This is the turning member of a burette valve. It joins the cylinder's line to one of two side ports. Heights are from the valve's mounting face.

- PTFE body: a 1 in 5 taper from 19 to 30 mm, 8 mm across at 24 mm and narrower upward. Below it, a 14.3 mm bore reaches down to 13.8 mm. A 2 mm weep hole at 17.8 mm leads from this bore to the open air.
- Passages: two of 2 mm on opposite sides at 24 mm, and one of 1.5 mm on the axis at the top. Half a turn changes over, with both sides shut on the way.
- Motor shaft from below: 5 mm, flats 3 mm apart, ending at 5.5 mm.
- A coil spring, 11.8 mm inside, pushes up with 29 N through a washer of 10.5 mm bore. The washer's top is at 12 mm.
- Hold 2 bar, and allow 1 mm of rise as the taper wears. Leakage must not reach the motor.
- Liquid: methanol with iodine and sulphur dioxide, 5 to 40 °C.
- 1,000 a year.

The plug must seal 2 bar in a PTFE taper and keep sealing as it wears. I turn it from PCTFE, which withstands the reagent and is harder than the body it rubs on.

Liquid pushes down on the 7 mm end with 0.2 x 38.5 = 7.7 N, so 21 N of the spring's 29 N remains. Without friction, the taper turns that into 21 / 0.1 = 210 N on about 250 mm², or 0.8 MPa against 0.2 MPa of liquid.

The cone stops at 29 mm, 1 mm short of the body's taper, so it can rise as it wears. A 1.5 mm hole runs down from the top and leaves by one side at 24 mm, so only one port is ever open.

The 14 mm stem carries an 11 x 2 mm O-ring in a groove with an 11 mm floor. The bore squeezes its cord to 1.65 mm, which keeps leakage off the motor. What passes the taper leaves by the weep hole above the ring. Trapped there at 2 bar, it would push the plug down with 0.2 x 161 = 32 N, more than the spring's 29 N. Below, a 10 mm shank passes through washer and spring. Its 3.1 mm slot takes the shaft's flats and lets the plug slide.

The model, in CadQuery:

```python
"""Valve plug. The spring holds it in its taper, and takes up creep and wear"""

import cadquery as cq

PORT_Z = 192
TURRET_Z = 168
PASSAGE = 1.5

O_RING, O_GROOVE = (11, 2), 2.6  # bore and cord; the groove's width

VALVE_PORT = PORT_Z - TURRET_Z
VALVE_SPRING, VALVE_WASHER = (15, 1.6, 10, 13), (20, 10.5, 2)  # outside, wire, fitted and free length: 29 N
STEM_Z, STEM_H, STEM_R, SHANK_R, PLUG_SLOT = VALVE_SPRING[2] + VALVE_WASHER[2], 5.6, 7, 5, (3.1, 6)
CONE_TOP = 30
CONE_WEAR = 1


def cone(z, tight=0):
    """A point on the valve's taper, 1 in 5."""
    return 4 + (VALVE_PORT - z) / 10 + tight, z


STEM_RING_Z = STEM_Z + STEM_H / 2
PLUG = [
    (0, 0.3),
    (SHANK_R, 0.3),
    (SHANK_R, STEM_Z),
    (STEM_R, STEM_Z),
    (STEM_R, STEM_RING_Z - O_GROOVE / 2),
    (O_RING[0] / 2, STEM_RING_Z - O_GROOVE / 2),
    (O_RING[0] / 2, STEM_RING_Z + O_GROOVE / 2),
    (STEM_R, STEM_RING_Z + O_GROOVE / 2),
    (STEM_R, STEM_Z + STEM_H),
    cone(STEM_Z + STEM_H, 0.02),
    cone(CONE_TOP - CONE_WEAR, 0.02),
    (0, CONE_TOP - CONE_WEAR),
]

plug = cq.Workplane("XZ").polyline(PLUG).close().revolve(360, (0, 0, 0), (0, 1, 0))

# the passage: down from the top, then out to the side
down = cq.Workplane("XY", origin=(0, 0, VALVE_PORT - 1)).circle(PASSAGE / 2).extrude(CONE_TOP - VALVE_PORT + 1)
side = cq.Workplane("YZ", origin=(0, 0, VALVE_PORT)).circle(PASSAGE / 2).extrude(5)

# the slot across the shank's end
slot = cq.Workplane("XY").box(2 * STEM_R, *PLUG_SLOT, centered=(True, True, False))

result = plug.cut(down).cut(side).cut(slot)
```
